The turning upper half of a manipulator arm stands on one vertical spindle, which runs in a fixed hub below. Measured up from the underside of the lower bearing, two opposed taper roller bearings (80 mm bore, 29 mm wide, 1.5 mm corner) stand at 0 to 29 and at 149 to 178 mm. A seal with a 100 mm lip sits at 180 to 192, and the underside of a 25 mm steel deck with a 96 mm bore lies at 235. Spindle and deck must act as one piece. A KM16 slotted nut, 15 mm high, with an MB16 tab washer sets the bearings from below. The spindle carries about 4 kN down and 5.8 kN m of bending, of which 2.9 kN m comes and goes through 800,000 lifts. We need 300 a year, for dusty indoor use.

Bending rules this piece, and it peaks at the upper bearing. There the 80 mm journal sees 5.8 kN m / 50,300 mm³ = 115 MPa, which S355 bears, and S355 also welds well. I turn it from bar and grind the bearing seats.

The shoulder at 178 mm has a ground radius of 1.2 mm, inside the bearing's 1.5 mm corner, so the ring still seats flat. The upper seat is 80.02 mm for a press fit. The lower one is 79.98 mm, so that its ring can slide as the nut sets the preload. Below it come an M80x2 thread and a keyway for the washer's tab.

Above the shoulder the spindle is 100 mm across for the seal. The seal has to slide on from below, over the shoulder's outer edge, and a sharp edge would cut the lip. So the spindle has a smooth lead-in there, 1.5 mm deep and 3 mm long, which ends at 181 mm, short of where the lip runs. Its end then narrows from 95.6 to 64 mm through the deck. That cone leaves a groove of about 35° for a weld through the full 25 mm. At the 100 mm neck each lift changes the stress by only 30 MPa.

The model, in CadQuery:

```python
"""Slew spindle."""

import cadquery as cq

weld_play = 0.4
journal_grip = 0.02
flange_z = 1335
hub_h = 192
slew_bearing, slew_seal, slew_nut = (80, 125, 29), (100, 125, 12), (80, 105, 15)  # 32016 X, lip seal, KM16
slew_span = hub_h - slew_seal[2] - 2  # over both bearings
shoulder_r = 1.2
seal_lead = (1.5, 3)  # depth and length of the smooth cone that leads the seal's lip over the shoulder's edge
slew_thread_l, slew_washer = 21, (112, 1.75, 10, 76.5)  # MB16: outside, thickness, inner tab's width, bore over that tab
deck_z = 1570
deck_t = 25
deck_bore, spindle_land, spindle_end_d = 96, 2, 64  # the spindle's coned end leaves a 35 degree weld groove through the deck


def keyway(r, depth, width, start, end):
    """Slot for a tab washer, on the -x side of a thread: the thread's radius, depth, width, open end, centre of the round end."""
    return (
        cq.Workplane("YZ", origin=(depth - r, 0, 0))
        .center(0, start)
        .slot2D(2 * (end - start) + width, width, 90)
        .extrude(-2 * depth)
    )


d = slew_bearing[0]
edge = 1.5
deck_h = deck_z - flange_z
# the first ring is pressed on, the second slides as the nut sets it
pressed_r, sliding_r = (d + journal_grip) / 2, (d - journal_grip) / 2
pressed_z = slew_span - slew_bearing[2]
seal_r = slew_seal[0] / 2
land_r = (deck_bore - weld_play) / 2

spindle = (
    cq.Workplane("XZ")
    .polyline([
        (0, -slew_thread_l),
        (d / 2 - edge, -slew_thread_l),
        (d / 2, edge - slew_thread_l),
        (d / 2, 1),
        (d / 2 - 1.5, 1),
        (d / 2 - 1.5, 6),
        (sliding_r, 6),
        (sliding_r, pressed_z),
        (pressed_r, pressed_z),
        (pressed_r, slew_span),
        (seal_r - seal_lead[0], slew_span),
        (seal_r, slew_span + seal_lead[1]),
        (seal_r, deck_h),
        (land_r, deck_h),
        (land_r, deck_h + spindle_land),
        (spindle_end_d / 2, deck_h + deck_t),
        (0, deck_h + deck_t),
    ])
    .close()
    .revolve(360, (0, 0, 0), (0, 1, 0))
)

# Rounds the corner between the spindle's journal and its shoulder
spindle = (
    spindle.edges(cq.selectors.BoxSelector((-1, -1, slew_span - 0.1), (1, 1, slew_span + 0.1)))
    .edges(cq.selectors.RadiusNthSelector(0))
    .fillet(shoulder_r)
)

result = spindle.cut(
    keyway(slew_nut[0] / 2, slew_nut[0] - slew_washer[3] + 0.5, slew_washer[2] + 1, -slew_thread_l, 1)
)
```
